Where each arm joins a quadcopter's body, a foot under the floor plate takes the landing. Positions are from the foot's centre, x outward along the arm.

- The plate's underside must stand 6 mm above the ground, level with other feet at the arm tips.
- The plate's lobe above is 46 wide and ends at x = 29.5.
- Four M3 button heads, 5.7 across and 1.7 high, hang under the plate at (±23, ±17.5). The foot must not sit on them.
- Two M3x8 button screws at (±23, 0) hold the foot. They need at least 2 mm of thread in a clamp that starts 3 mm above the plate's underside.
- One foot may briefly carry the whole 6.7 kg aircraft on hard, dusty ground, -10 to 40 °C.
- 8,000 a year.

A landing foot should give a little and not chip, so it is moulded in TPU. It has two runners with an arch between them. The arch is 3.5 high, which leaves a web of 2.5 under the plate for the two holding screws. An M3x8 then reaches 2.5 into the clamp's thread, and its head stays about 1.8 off the ground.

The runners touch the ground over roughly 670 mm², so 66 N on one foot presses with only 0.1 MPa. Bores of 6.4 go right through at the four plate screws, whose heads bear on the plate and not on soft plastic.

Slots from above core the runners, leaving an outer wall and a floor of about 2.5, so that they cool evenly. The outer sides have 1 degree of draft. Toward the arm the toes splay to 50 across.

The model, in FreeCAD:

```python
"""Root pad. A foot with two runners, each ending in a sharp, splayed toe. Its two screws sit in the arch between them."""

import math
import FreeCAD as App
import Part
from FreeCAD import Vector

SIDES = (1, -1)
M3_CLEAR = 3.2
DRAFT = 1
PAD_HIGH, PAD_SEAT, PAD_BORE, PAD_WALL = 6, 3.5, 6.4, 2.5
TOE_FROM, TOE_END, TOE_WIDE, ARCH_TOP, ARCH_FOOT = 16, 28, 50, 26, 33
RUNNER_SLOT, RUNNER_SLOT_Y = (34, 3.4), 18.8
CLAMP_PITCH, CLAMP_SCREWS = 46, 35
ROOT_RADIUS = 146.5
LOBE_WIDE, LOBE_END, CORNER = 46, 176, 5


def rise(run, angle=DRAFT):
    return run * math.tan(math.radians(angle))


def mirrored(half):
    """An outline from its half at +x."""
    return half + [(-x, y) for x, y in reversed(half)]


CLAMP_HOLES = [(sx * CLAMP_PITCH / 2, sy * CLAMP_SCREWS / 2) for sx in SIDES for sy in SIDES]
KEY_HOLES = [(s * CLAMP_PITCH / 2, 0) for s in SIDES]


def core_pin(d, long, angle=DRAFT):
    """A moulded hole that is d across at z = 0 and widens upward."""
    return Part.makeCone(d / 2, d / 2 + rise(long, angle), long)


end = LOBE_END - ROOT_RADIUS


def pad_outline(inset, z):
    """The pad's outline at height z, drawn in by inset."""
    splay = math.atan2((TOE_WIDE - LOBE_WIDE) / 2, TOE_END - TOE_FROM)
    left, wide = -end + inset, LOBE_WIDE / 2 - inset
    neck = TOE_FROM + inset * math.tan(splay / 2)
    toe_x = TOE_END - inset
    toe_y = TOE_WIDE / 2 - inset * (1 + math.sin(splay)) / math.cos(splay)
    r = CORNER - inset
    cut_in = r * (1 - math.sqrt(0.5))

    points = [
        Vector(left + r, -wide, z),
        Vector(neck, -wide, z),
        Vector(toe_x, -toe_y, z),
        Vector(toe_x, toe_y, z),
        Vector(neck, wide, z),
        Vector(left + r, wide, z),
    ]
    upper, lower = Vector(left, wide - r, z), Vector(left, -wide + r, z)
    edges = [Part.LineSegment(a, b).toShape() for a, b in zip(points, points[1:])]
    edges.append(Part.Arc(points[-1], Vector(left + cut_in, wide - cut_in, z), upper).toShape())
    edges.append(Part.LineSegment(upper, lower).toShape())
    edges.append(Part.Arc(lower, Vector(left + cut_in, -wide + cut_in, z), points[0]).toShape())
    return Part.Wire(edges)


def slot_outline(inset, z):
    """A runner's slot at height z, drawn in by inset."""
    long, wide = RUNNER_SLOT
    x, r = (long - wide) / 2, wide / 2 - inset
    a, b, c, d = Vector(-x, -r, z), Vector(x, -r, z), Vector(x, r, z), Vector(-x, r, z)
    return Part.Wire([
        Part.LineSegment(a, b).toShape(),
        Part.Arc(b, Vector(x + r, 0, z), c).toShape(),
        Part.LineSegment(c, d).toShape(),
        Part.Arc(d, Vector(-x - r, 0, z), a).toShape(),
    ])


def drafted(outline, depth):
    """A solid from the pad's top down, narrowing with the draft."""
    return Part.makeLoft([outline(rise(depth), PAD_HIGH - depth), outline(0, PAD_HIGH)], True, True)


pad = drafted(pad_outline, PAD_HIGH)

arch = [Vector(-end, y, z) for y, z in mirrored([(ARCH_FOOT / 2, 0), (ARCH_TOP / 2, PAD_SEAT)])]
pad = pad.cut(Part.Face(Part.makePolygon(arch + arch[:1])).extrude(Vector(2 * end, 0, 0)))

# the runners are cored from above
slot = drafted(slot_outline, PAD_HIGH - PAD_WALL)
for s in SIDES:
    pad = pad.cut(slot.translated(Vector(0, s * RUNNER_SLOT_Y, 0)))

for x, y in CLAMP_HOLES:
    pad = pad.cut(core_pin(PAD_BORE, PAD_HIGH).translated(Vector(x, y, 0)))
for x, y in KEY_HOLES:
    pad = pad.cut(core_pin(M3_CLEAR, PAD_HIGH).translated(Vector(x, y, 0)))

result = pad
Part.show(result)
```
